A hollow sheet-steel column, part of a grinder's stand, has to be bolted down to a 4 mm base from below. This part closes the column's foot and receives the four M10 screws. Inside, the column is 132 mm wide, with 4 mm radii in its corners. Measured forward from the inner back face, the front face is 407 mm away at the floor and leans back by 11 degrees, and the screws sit at 44 and 364 mm, 40 mm to either side of the middle. The motor's overhang and the operator's push add up to 200 N m sideways. 400 are needed a year.

Across the 80 mm between the screws, 200 N m makes 2.5 kN, or 1.25 kN for each of two screws. That is little for an M10, but the column's 4 mm sheet offers hardly any thread. So I weld in a 12 mm plate of S235, which gives each screw 12 mm of thread, more than its diameter.

The plate is laser-cut flat and then tapped. It fills the 132 mm width, so it can be welded to both side walls. At front and back it stops at least 6 mm short, so its square corners clear the 4 mm bend radii. A window of 70 x 240 mm with 20 mm corners takes out about 1.6 kg and leaves all four threads in solid material.

CAD program (OpenSCAD, mm):

```openscad
// Foot plate. Its underside is z = 0 and the column's middle is x = 0.
// y runs backward: the column's inner back face lies at y = 224.

$fn = 96;

COLUMN_W = 140;
COLUMN_T = 4;
END_PLATE_T = 12;
FOOT_PLATE_Y = [-174, 218];
FOOT_WINDOW_W = 70;
FOOT_WINDOW_Y = [-100, 140];
COLUMN_BOLTS = [for (x = [-40, 40], y = [-140, 180]) [x, y]];

eps = 0.1;

function span(ends) = ends[1] - ends[0];
function about(width) = [-width / 2, width / 2];

module rectangle(u, v, radius = 0) {
    translate([u[0] + radius, v[0] + radius])
        offset(r = radius)
            square([span(u) - 2 * radius, span(v) - 2 * radius]);
}

module block(x, y, z, radius = 0) {
    translate([0, 0, z[0]])
        linear_extrude(span(z))
            rectangle(x, y, radius);
}

module holes(d, depth, places = [[0, 0]]) {
    for (place = places)
        translate([place[0], place[1], -eps])
            cylinder(d = d, h = depth + 2 * eps);
}

difference() {
    block(about(COLUMN_W - 2 * COLUMN_T), FOOT_PLATE_Y, [0, END_PLATE_T]);
    block(about(FOOT_WINDOW_W), FOOT_WINDOW_Y, [-eps, END_PLATE_T + eps], 20);
    holes(10, END_PLATE_T, COLUMN_BOLTS);
}
```
